This is the front leg of a welded conveyor frame, under the end where planks are stacked. Heights are from the floor.

- Below: a 68 × 68 mm plate with a through hole for the levelling foot, its top at 105 mm.
- Above: a 10 mm seat plate, its underside at 500 mm.
- Side members, 70 mm square, meet one face at mid-heights of 140 and 315 mm. Another 70 mm member meets the neighbouring face at 140 mm. All should end flush with the leg's sides.
- Load: 2 kN down, and 500 N sideways at the top when a stack is pushed.
- Forklifts and brooms pass close by; no open ends or sharp edges.
- 80 a year.

Members 70 mm square meet two faces and should end flush, so the leg is 70 × 70 square tube too. It is S235 with a 3 mm wall, sawn square at 395 mm, the distance from foot plate to seat.

The load hardly tests it. If the side members gave no help, 500 N × 395 mm = 198 N m on 16,400 mm³ would give 12 MPa, and 2 kN down adds 2.6 MPa. The wall is chosen for sound welds and to stand knocks.

The foot plate is 1 mm smaller than the tube all round, which leaves a step for its weld. The seat covers the top. The tube needs no holes of its own, since it breathes through the foot plate's hole during welding.

The part in CadQuery (millimetres):

```python
"""Short leg. It stands along z; z = 0 is its lower end, on the foot plate, 105 above the floor."""

import cadquery as cq

FRAME_TUBE = (70, 70, 3)
LEG_Z = 105
SEAT_Z = 500

width, height, wall = FRAME_TUBE
length = SEAT_Z - LEG_Z

outer = cq.Workplane("XY").rect(width, height).extrude(length).edges("|Z").fillet(2 * wall)
bore = (
    cq.Workplane("XY")
    .rect(width - 2 * wall, height - 2 * wall)
    .extrude(length)
    .edges("|Z")
    .fillet(wall)
)

result = outer.cut(bore)
```
